Last gear and output shaft of a servo, 0.69 N·m at stall. Heights from the lower bearing's underside, mm.
- Two 6 x 10 x 2.5 bearings: the lower, 0–2.5, on a fixed post, so its outer ring turns; the upper, 7.7–10.2, in the cover, so its inner ring turns. End play about 0.15.
- Driven by 12 teeth, module 0.5, shift +0.4, 20°, at 10.75 centres, face 1.8–5.2; 89 N.
- On that axis a Ø14.5 wheel lies at 5.2–7.0. Opposite, a wall stands 8.28 from the shaft's axis.
- Sensor shaft from below: Ø3 with sprung flats, 2.2 apart when free, ending at 5.3. Drive it without slack.
- Fixed stops at ±95° from the wall's direction, their faces parallel to that radius and 1.2 beyond it, from radius 5.3 outward, height 5.2 upward.
- The arm above 11.5 needs a 25-tooth spline, Ø5.9 x 3.5, and an M3 thread; its rod pulls 93 N at 17.
- 50,000 a year.

Wheel, shaft, spline, stop lug and sensor socket all run along one axis, so a press can form them together. Sintered steel avoids two hobbings and a milled lug on each of 50,000 pieces. Afterwards the screw's hole is drilled and tapped, the wheel is hardened and the bearing seats are ground.

The centres give 31 teeth, 16.1 mm over the tips, 0.23 mm from the wall. The face is 4.7 mm high, of which 2.9 mm mesh. The roots are rounded to R0.3 against cracking.

The lower bearing sits inside the wheel, with 1.9 mm of rim to the tooth roots, and its seat's floor touches the outer ring only. The shaft is 6.6 mm thick, 0.2 mm clear of the neighbouring wheel, and its shoulder ends 0.15 mm below the upper bearing.

The sensor's socket is 2.0 mm across the flats, so the sprung shaft grips it. The lug is 2.4 mm wide and reaches 6.4 mm out, to meet the stops flat.

The part in CadQuery (millimetres):

```python
"""Output gear. It is built up from z = 0, the lower bearing's underside; output_z, upper_z, shaft_shoulder_z and shaft_top_z count from the servo's floor, 19.1 below."""

import math
import cadquery as cq


class Gear:
    def __init__(self, module, teeth, shift, backlash=0):
        self.module, self.teeth, self.shift, self.backlash = module, teeth, shift, backlash


lead_in = 0.3
pressure_angle, shift = 20, 0.4
output_backlash = 0.05
output_wheel = Gear(0.5, 31, -shift, output_backlash)
output_root_r = 0.3  # the sintered wheel's roots are rounded in its die
edge_break = 0.1
bearing_bore, bearing_outside, bearing_width, bearing_ring = 6, 10, 2.5, 0.55  # MR106, open
output_z, output_face, output_play = 19.1, 4.7, 0.15
upper_z = 26.8
shoulder_d = 6.6
ring_relief = 0.2
shaft_shoulder_z = upper_z - output_play
upper_seat_d, lower_seat_d = bearing_bore - 0.007, bearing_outside + 0.009  # g5 and G6: the gear slides in, with no force through the balls
spline_teeth = 25
spline_d = 5.9
spline_root_d = 5.3
spline_land = 0.15
spline_length = 3.5
shaft_top_z = 34.1
tap_d, tap_drill_d, tap_depth, tap_drill_depth = 3, 2.5, 6, 6.9  # M3
drive_depth = 3
drive_flats = 2
drive_play = 0.2
lug_width = 2.4
lug_reach = 6.4
lug_height = 2.4
pot_shaft_d = 3


def polar(radius, angle):
    return radius * math.cos(math.radians(angle)), radius * math.sin(math.radians(angle))


def level(z):
    return cq.Workplane("XY", origin=(0, 0, z))


def tip_d(gear):
    return gear.module * (gear.teeth + 2 + 2 * gear.shift)


def root_d(gear):
    return gear.module * (gear.teeth - 2.5 + 2 * gear.shift)


def base_d(gear):
    return gear.module * gear.teeth * math.cos(math.radians(pressure_angle))


def half_tooth(gear, radius):
    """Half the angle that an involute tooth takes at this radius."""
    pitch, here = math.radians(pressure_angle), math.acos(min(1, base_d(gear) / 2 / radius))
    thickness = math.pi / 2 + 2 * gear.shift * math.tan(pitch) - gear.backlash / gear.module
    return math.degrees(thickness / gear.teeth + math.tan(pitch) - pitch - math.tan(here) + here)


def gear_outline(gear, root_r):
    """Involute teeth, the first on +x."""
    root, tip, step = root_d(gear) / 2, tip_d(gear) / 2, 360 / gear.teeth
    start = base_d(gear) / 2
    radii = [start + (tip - start) * share for share in (0, 0.4, 1)]
    # Each root fillet runs from the root circle to the radial foot of the flank
    foot = math.sqrt((root + root_r) ** 2 - root_r**2)
    foot_half = half_tooth(gear, root)
    root_half = foot_half + math.degrees(math.asin(root_r / (root + root_r)))
    outline = level(0).moveTo(*polar(root, -root_half))
    for angle in (k * step for k in range(gear.teeth)):
        rising = [polar(r, angle - half_tooth(gear, r)) for r in radii]
        falling = [polar(r, angle + half_tooth(gear, r)) for r in reversed(radii)]
        outline = (
            outline.radiusArc(polar(foot, angle - foot_half), root_r)
            .lineTo(*rising[0])
            .threePointArc(rising[1], rising[2])
            .threePointArc(polar(tip, angle), falling[0])
            .threePointArc(falling[1], falling[2])
            .lineTo(*polar(foot, angle + foot_half))
            .radiusArc(polar(root, angle + root_half), root_r)
            .threePointArc(polar(root, angle + step / 2), polar(root, angle + step - root_half))
        )
    return outline.close()


def serration(teeth, *flank):
    """Corners of a ring of teeth. flank: from the root outward, a radius and half the tooth's angle there."""
    corners = [(radius, -half) for radius, half in flank] + list(flank[::-1])
    return [polar(radius, k * 360 / teeth + angle) for k in range(teeth) for radius, angle in corners]


def spline_corners():
    land = math.degrees(spline_land / spline_d)
    return serration(spline_teeth, (spline_root_d / 2, 180 / spline_teeth - land), (spline_d / 2, land))


def drive_outline(z, grow=0):
    """The socket for the potentiometer's shaft: close across the flats, with play along them."""
    r, y = (pot_shaft_d + drive_play) / 2 + grow, drive_flats / 2 + grow
    x = math.sqrt(r**2 - y**2)
    return (
        level(z)
        .moveTo(-x, -y)
        .lineTo(x, -y)
        .threePointArc((r, 0), (x, y))
        .lineTo(-x, y)
        .threePointArc((-r, 0), (-x, -y))
        .close()
    )


def drive_socket(z):
    """With its lead-in, upward from this height."""
    lead = cq.Solid.makeLoft([drive_outline(z, lead_in).val(), drive_outline(z + 2 * lead_in).val()], True)
    return drive_outline(z).extrude(drive_depth).union(cq.Workplane(obj=lead))


def lug_outline(z):
    x, y = math.sqrt(lug_reach**2 - (lug_width / 2) ** 2), lug_width / 2
    return level(z).moveTo(0, -y).lineTo(x, -y).threePointArc((lug_reach, 0), (x, y)).lineTo(0, y).close()


# It stands on its wheel
height, recess = shaft_top_z - output_z, bearing_width + ring_relief
gear = (
    level(0)
    .circle(shoulder_d / 2)
    .extrude(shaft_shoulder_z - output_z)
    .union(level(0).circle(upper_seat_d / 2).extrude(height - spline_length - edge_break))
    .union(gear_outline(output_wheel, output_root_r).extrude(output_face))
)
# The lug that meets the cover's stops
gear = gear.union(lug_outline(output_face).extrude(lug_height))
# The 25T servo spline
gear = gear.union(level(height).polyline(spline_corners()).close().extrude(-spline_length - edge_break))
# Seat of the lower bearing, whose floor bears on the outer ring only
seat_r, relief_r = lower_seat_d / 2, bearing_outside / 2 - bearing_ring
gear = gear.cut(
    cq.Workplane("XZ")
    .polyline(
        [
            (0, 0),
            (seat_r + lead_in, 0),
            (seat_r, lead_in),
            (seat_r, bearing_width),
            (relief_r, bearing_width),
            (relief_r, recess),
            (0, recess),
        ]
    )
    .close()
    .revolve(360, (0, 0), (0, 1))
)
# Socket for the potentiometer, and thread for the horn's screw
gear = gear.cut(drive_socket(recess))
gear = (
    gear.faces(">Z")
    .workplane(origin=(0, 0, height))
    .cboreHole(tap_drill_d, tap_d, tap_depth, tap_drill_depth)
)

result = gear
```
